In a hand clamp, a cam 11.5 mm wide with a 10 mm radius presses on this piece, which passes the force to a stack of disc springs. Take the joint between a 13 mm front plate and the body behind it as the datum. The plate has a 16 mm guide bore. The closed cam touches 14.4 mm in front of the joint with 2.3 kN, and it leans by up to 6.5° as the clamp opens. Behind the joint the body has a bore 26.5 mm across and 10.2 mm deep, then 13 mm across to a depth of 14 mm. The four springs measure 25 x 12.2 mm, stand 8.2 mm high when free and 7.2 mm when fitted, and must be held captive at 1,850 N until the cam pushes harder. The piece then gives about 0.25 mm. It is greased but not sealed.

A cam rubbing under 2.3 kN needs a hard skin over a tough core, so the pad is 16MnCr5, turned from both ends, case hardened and ground on its nose, face and spigot.

- The nose is 15.94 mm across, a 0.06 mm running fit in the plate.
- A flange 26 x 3 mm covers the springs and bears on the back of the plate, which holds the preload when the cam is slack. So that it seats, the nose has an undercut 2 mm wide and 0.4 mm deep against the flange. In a plain corner, the 0.4 mm radius that a turning tool leaves would catch the rim of the guide bore, 0.03 mm away, and hold the flange about 0.25 mm off the plate. In the undercut that radius ends level with the nose, short of the rim. The undercut also gives the grinding wheel room to run out, and leaves 11 mm of the nose to guide the pad in the plate.
- The spigot is 12 mm across and 10 mm long. That is more than the 8.2 mm free stack, so every disc is centred before the plate is pulled down. It ends 1 mm short of the bore's floor, four times the travel needed.
- A 1 mm chamfer on the spigot gathers the discs at assembly.
- The face is crowned to a 150 mm radius, which keeps the cam off its edge up to a lean of nearly 2°. Beyond that the edge does touch, but the clamp is open and the 2.3 kN is gone.

The part in CadQuery (millimetres):

```python
"""Cam pad."""

from math import cos, radians, sin
import cadquery as cq

EDGE, BREAK = 1, 0.5  # chamfers
JAW_FRONT = -30
JAW_BACK = -15
JOGGLE = 3
CROWN_FRONT, CROWN_BACK = JAW_FRONT - JOGGLE, JAW_BACK - JOGGLE
AXLE_Y = (CROWN_FRONT + CROWN_BACK) / 2
CAM_R = 10
CAM_THROW = 1.1
PAST_CENTRE = 5
CAM_CENTRE = (-CAM_THROW * sin(radians(PAST_CENTRE)), CAM_THROW * cos(radians(PAST_CENTRE)))
PAD_HOLE = 16
FLANGE_D = 26
FLANGE_T = 3
SPIGOT_D = 12
SPIGOT_L = 10
PAD_CROWN_R = 150  # keeps the leaning cam off its edge
UNDERCUT_W, UNDERCUT_DEPTH = 2, 0.4  # keeps the corner's tool radius off the guide bore's rim
PAD_D = PAD_HOLE - 0.06
PAD_Y = AXLE_Y + CAM_CENTRE[1] + CAM_R

pad = cq.Workplane("XY").circle(PAD_D / 2).extrude(-PAD_Y)
for d, length in (FLANGE_D, FLANGE_T), (SPIGOT_D, FLANGE_T + SPIGOT_L):
    pad = pad.union(cq.Workplane("XY").circle(d / 2).extrude(-length))
undercut = cq.Workplane("XY").circle(PAD_HOLE / 2).circle(PAD_D / 2 - UNDERCUT_DEPTH).extrude(UNDERCUT_W)
pad = pad.cut(undercut)
pad = pad.faces("<Z").edges().chamfer(EDGE)  # gathers the discs
pad = pad.faces(">Z").edges().chamfer(BREAK)
crown = cq.Workplane("XY", origin=(0, 0, -PAD_Y - PAD_CROWN_R)).sphere(PAD_CROWN_R)
pad = pad.intersect(crown)

result = pad
```
